A cradle's cast aluminium wall is bolted to a shaft by M8 cap screws put in from inside the cradle. The heads must be sunk, but no milling spindle fits inside to cut a shoulder for them. All machining comes from the shaft's side. We need a separate shoulder for each head.

Take the wall's outer face, on which the shaft sits, as zero. The wall is 35 mm thick. A 14 mm bore runs right through it, threaded M16 x 2 for the first 18 mm from zero. The screw's head is 13 across and 8 high, and should end well below the inner face. The shoulder must stay at least 0.3 mm clear of the shaft. Each screw is tightened to 15 kN and may be taken out often. 240 a year.

The seat is a threaded bush that goes in from the shaft's side and becomes the floor of the counterbore. The head presses on the ring between 9 and 13 mm: 15,000 / 69 = 217 N/mm². That would dent cast aluminium, so the bush is C45 steel, turned from bar and blackened.

Its M16 thread spreads the same force over about 13 mm of length, roughly 47 N/mm² of shear in the casting. The last 4 mm are turned down to 13.4, which passes the end of the tapped thread and enters the plain 14 mm bore.

The bush is 18 long and is set 0.5 mm below the outer face, so the shaft sits on the wall and not on the bush. The head then ends 8.5 mm below the inner face. A slot across the outer end, 2.5 wide and 2 deep, takes a driver. The bush is set with thread lock, so it stays when the screw comes out.

CAD program (CadQuery, mm):

```python
"""Screw seat. z = 0 is its slotted outer end, 0.5 below the wall's outer face; z runs inward, toward the screw's head."""

import cadquery as cq

SCREW_SEAT = (16, 18)
SEAT_NOSE = (13.4, 4)
SEAT_SLOT = (2.5, 2)
CLEARANCE = {3: 3.4, 4: 4.5, 5: 5.5, 6: 6.6, 8: 9, 12: 13.5}

slot = cq.Workplane("XY").box(2 * SCREW_SEAT[0], *SEAT_SLOT, centered=(True, True, False))

seat = (
    cq.Workplane("XY")
    .circle(SCREW_SEAT[0] / 2)
    .extrude(SCREW_SEAT[1] - SEAT_NOSE[1])
    .faces("<Z")
    .edges()
    .chamfer(1.2)
    .faces(">Z")
    .workplane()
    .circle(SEAT_NOSE[0] / 2)
    .extrude(SEAT_NOSE[1])
    .faces(">Z")
    .workplane()
    .hole(CLEARANCE[8])
    .cut(slot)
)

result = seat
```
